- Lower body of a zoom microscope's head; encloses the moving lenses and seats the head in its arm.
- Datum: top face of the arm's ring, on the head's axis; y points back.
- Ring: 84 mm bore, 20 mm deep. The head drops in from above, turns, and is clamped by an M4 thumbscrew at z -6. Load 35 N.
- Head frame lies on top at z 4: M3 screws at radius 38.5 (90, 245, 295 degrees), 2 mm dowels at radius 40.3 (30, 210 degrees).
- Inner floor at z -100: four 3 mm rods at x ±10.85, y ±10.5, and 15 mm light paths at x ±10.85, y 0, all leaning 5 degrees outward; a 6 mm cam journal at y 20.
- Objective mount against z -104: M2.5 screws at (0, -19), (±16, 13).
- Moving parts need 62 mm diameter inside.
- 2,000 a year.

Everything below the seat must pass an 84 mm ring, while 62 mm stays free inside. A tapered cup does both. It narrows from 83.4 mm under the register to 69 mm at the foot, and this taper is also the draft that a die needs.

At 2,000 a year a casting in A380 pays against turning a cup over 100 mm deep from bar. Walls are mostly 3.5 to 4.3 mm. Three bosses inside the wall take the frame screws.

The fits are machined. The register is 83.92 mm, so it turns in the ring with 0.08 mm of play, and an 89 mm flange carries the weight. A groove 6 mm wide and 1 mm deep faces the thumbscrew, so its marks never bind in the ring, and the head cannot lift out while clamped.

The floor is 4 mm thick. The rod holes, light paths and cam bearing are all bored in it, so these share one piece.

The part in CadQuery (millimetres):

```python
"""Lower housing."""

from math import cos, radians, sin, tan
import cadquery as cq

SIDES = (1, -1)  # right, left
DRAFT, STOCK = 1, 0.5  # of moulds and dies; left on cast seats
PLAY = 0.04
TIGHT = 0.02

RING_D = 84
RING_H = 20
CLAMP_Z = -6
NOSE_Z = -114
HOUSING_Z = -104
FLOOR_Z = -100
DECK_Z = 4
WORKING = 110
STEREO = 5
ROD_D = 3
ROD_Y = 10.5
OBJECT_Z = NOSE_Z - WORKING
ZOOM_Y = 20
OBJECTIVE_D = 15
FRAME_SCREWS = [(38.5 * cos(radians(a)), 38.5 * sin(radians(a))) for a in (90, 245, 295)]
FRAME_DOWELS = [(40.3 * cos(radians(a)), 40.3 * sin(radians(a))) for a in (30, 210)]
MOUNT_SCREWS = [(0, -19), (16, 13), (-16, 13)]
REGISTER, FLANGE_D = RING_D - 2 * PLAY, 89


def channel(side, z):
    """A plane across an optical channel; both meet in the object."""
    a = radians(side * STEREO)
    return cq.Plane(
        origin=((z - OBJECT_Z) * tan(a), 0, z),
        xDir=(cos(a), 0, -sin(a)),
        normal=(sin(a), 0, cos(a)),
    )


def turned(steps):
    """Revolves a profile of (diameter, z) about the Z axis."""
    points = [(0, steps[0][1]), *[(d / 2, z) for d, z in steps], (0, steps[-1][1])]
    return cq.Workplane("XZ").polyline(points).close().revolve(360, (0, 0, 0), (0, 1, 0))


def housing_room():
    room = turned([(64, FLOOR_Z), (70, FLOOR_Z + 8), (76.5, DECK_Z + STOCK)])
    # Bosses that grow thicker from their free end
    height = DECK_Z + STOCK - FLOOR_Z
    post = cq.Solid.makeCone(3 + height * tan(radians(DRAFT)), 3, height)
    posts = (
        cq.Workplane("XY", origin=(0, 0, FLOOR_Z))
        .pushPoints(FRAME_SCREWS)
        .eachpoint(lambda loc: post.moved(loc))
    )
    return room.cut(posts)


deck = cq.Workplane("XY", origin=(0, 0, DECK_Z))
floor = cq.Workplane("XY", origin=(0, 0, FLOOR_Z))

housing = turned([
    (69, HOUSING_Z - STOCK),
    (77, HOUSING_Z + 13),
    (83.4, -RING_H),
    (REGISTER, -RING_H + 1.3),
    (REGISTER, CLAMP_Z - 3),
    (RING_D - 2, CLAMP_Z - 3),
    (RING_D - 2, CLAMP_Z + 3),
    (REGISTER, CLAMP_Z + 3),
    (REGISTER, 0),
    (FLANGE_D, 0),
    (FLANGE_D, DECK_Z),
])
housing = housing.cut(cq.Workplane("XY", origin=(0, 0, HOUSING_Z)).rect(80, 80).extrude(-1))
housing = housing.cut(housing_room())

# Blind tapped holes, drilled three pitches deeper
housing = housing.copyWorkplane(deck).pushPoints(FRAME_SCREWS).hole(3, 8)
housing = housing.copyWorkplane(deck).pushPoints(FRAME_SCREWS).hole(3 - 0.5, 8 + 3 * 0.5)
housing = housing.copyWorkplane(deck).pushPoints(FRAME_DOWELS).hole(2 - TIGHT, 4.5)

# Objectives and rods
for side in SIDES:
    bores = (
        cq.Workplane(channel(side, FLOOR_Z))
        .workplane(offset=1)
        .circle(OBJECTIVE_D / 2)
        .pushPoints([(0, ROD_Y), (0, -ROD_Y)])
        .circle(ROD_D / 2)
        .extrude(-7)
    )
    housing = housing.cut(bores)

housing = housing.copyWorkplane(floor).pushPoints([(0, ZOOM_Y)]).hole(6, 6)
housing = housing.copyWorkplane(floor).pushPoints(MOUNT_SCREWS).hole(2.5, 6)

result = housing
```
